We need something for a guide wheel's axle to screw into. The wheel turns on a stainless shoulder screw, 12 mm in diameter, with an M10 thread that ends 16 mm behind the shoulder. The part is held in the side branch of a split aluminium clamp, which is bored for 20 mm round stock. The branch's open end is 33 mm from the axis of a 20 mm tube that crosses the clamp, and the shoulder should seat flush with that end.

The wheel's middle is 20 mm out from there. It rolls along culvert ceilings, where up to 150 N can press on it. Fresh and sea water; four per vehicle, 48 a year.

Since the clamp is bored for 20 mm round stock, the stub is a length of 20 mm bright bar, faced, chamfered 0.5 and tapped M10 right through. The clamp grips its outside as drawn.

It is 22 long. With one end flush with the branch, the other stops 11 from the crossing tube's axis, 1 mm short of the tube, so the clamp can close on both. That is long enough for all of the axle's thread.

The load on the wheel makes 150 × 20 = 3,000 N mm at the face. The shoulder presses there on a ring 1 mm wide round the thread, and the 5 mm wall passes the moment on to the clamp.

Type 316 is the axle's kind of steel, so the thread between them does not corrode as it would in aluminium. Two threads of the same stainless can gall and seize as they are tightened, though, so the axle's thread is coated with anti-seize paste before it goes in.

CAD program (CadQuery, mm):

```python
"""Axle stub."""

import cadquery as cq

TUBE_D = 20
TEE_BRANCH = 33
TEE_STOP = 11

length = TEE_BRANCH - TEE_STOP
stub = (
    cq.Workplane("XY")
    .circle(TUBE_D / 2)
    .extrude(length)
    .faces("<Z or >Z")
    .edges()
    .chamfer(0.5)
    .cut(cq.Workplane("XY").circle(5).extrude(length))  # M10 through
)

result = stub
```
